Each wing of a small electric aircraft carries a boom with a lift rotor at either end. The boom is clamped under two spars; this piece joins the rear spar to its clamp. Datum: the centre of the clamp's flat top face; x along the span, z up, mm.

- Spar: carbon tube, 10.7 diameter, along x at z 14.5. It must not be drilled.
- Clamp: 36 along x by 10, held by two M3 screws from below at x ±14, which are undone for service.
- With one rotor alone at full thrust the clamp pushes up with 115 N or pulls down with 107 N.
- The wing's upper skin is at z 26; the piece is set into foam from below.
- Need: 2,000 a year.

The pull is the harder case: 54 N at each screw, while the spar holds the piece further out. I make it a U, with a 3 mm base and a cheek at each end that surrounds the spar. The lever from screw to cheek is about 7 mm, so the base bends to roughly 54 × 7 / 30 = 13 MPa. That is easy for glass-filled nylon, even before counting the rib between the cheeks.

The spar is bonded into 10.8 mm bores, with 2.4 mm of wall round them, so it stays whole. The top ends at z 22, below the skin. The foot is 45 x 20 mm, which steadies the seat in the foam.

Bosses thicken the base to 5.9 mm for brass M3 inserts, since the screws come out for service. The seat is injection-moulded with an open top. The spar bore is drilled afterwards through both cheeks at once, which keeps it in line and saves slides in the mould.

CAD program (FreeCAD, mm):

```python
"""Rear boom seat."""

import math

import FreeCAD as App
import Part
from FreeCAD import Vector

GLUE = 0.05
SPARS = ((428, 209.5, 12.8, 15.3, 750), (515, 205, 10.7, 13.3, 570))  # main and rear spar; used here are the second figure, the axis's height on the aircraft, and the third, the diameter
SEAT_Z, SEAT_SIZE = 190.5, (45, 20)
CLAMP_SCREW_X = 14


def rod(start, way, d, length):
    return Part.makeCylinder(d / 2, length, Vector(*start), Vector(*way))


def both(half):
    return -half, half


def seat_profile(spar, grow=0.0, below=0.0):
    """A boom seat's cheek, from its foot on z = 0."""
    high, half, top = spar[1] - SEAT_Z, SEAT_SIZE[1] / 2 + grow, spar[2] / 2 + 2.4 + grow
    # The sloping sides run into the round top just below its centre
    side = top - 0.02
    slope = (half - side) / (high + below)
    drop = (math.sqrt((side * slope) ** 2 + (1 + slope**2) * (top**2 - side**2)) - side * slope) / (1 + slope**2)
    y, z = side + slope * drop, high - drop
    foot = Part.makePolygon([Vector(0, -y, z), Vector(0, -half, -below), Vector(0, half, -below), Vector(0, y, z)])
    crown = Part.Arc(Vector(0, y, z), Vector(0, 0, high + top), Vector(0, -y, z)).toShape()
    return Part.Face(Part.Wire(foot.Edges + [crown]))


spar = SPARS[1]
bored = True

half, high = SEAT_SIZE[0] / 2, 32
points = [(-half, 0), (half, 0), (half - 0.35, high), (half - 2.85, high), (half - 3.4, 3), (3.4 - half, 3), (2.85 - half, high), (0.35 - half, high)]
channel = Part.Face(Part.makePolygon([Vector(x, -SEAT_SIZE[1], z) for x, z in points + points[:1]]))
seat = channel.extrude(Vector(0, 2 * SEAT_SIZE[1], 0))

cheek = seat_profile(spar).translated(Vector(-half - 1, 0, 0))
seat = seat.common(cheek.extrude(Vector(2 * half + 2, 0, 0)))

rib = Part.makeBox(2 * half - 4, 2, 3.8, Vector(2 - half, -1, 2))
bosses = [Part.makeCylinder(4, 3.9, Vector(x, 0, 2)) for x in both(CLAMP_SCREW_X)]
seat = seat.multiFuse([rib] + bosses).removeSplitter()

for x in both(CLAMP_SCREW_X):
    seat = seat.cut(rod((x, 0, 0), (0, 0, 1), 4, 7))
if bored:
    seat = seat.cut(rod((-half, 0, spar[1] - SEAT_Z), (1, 0, 0), spar[2] + 2 * GLUE, 2 * half))

result = seat.removeSplitter()
Part.show(result)
```
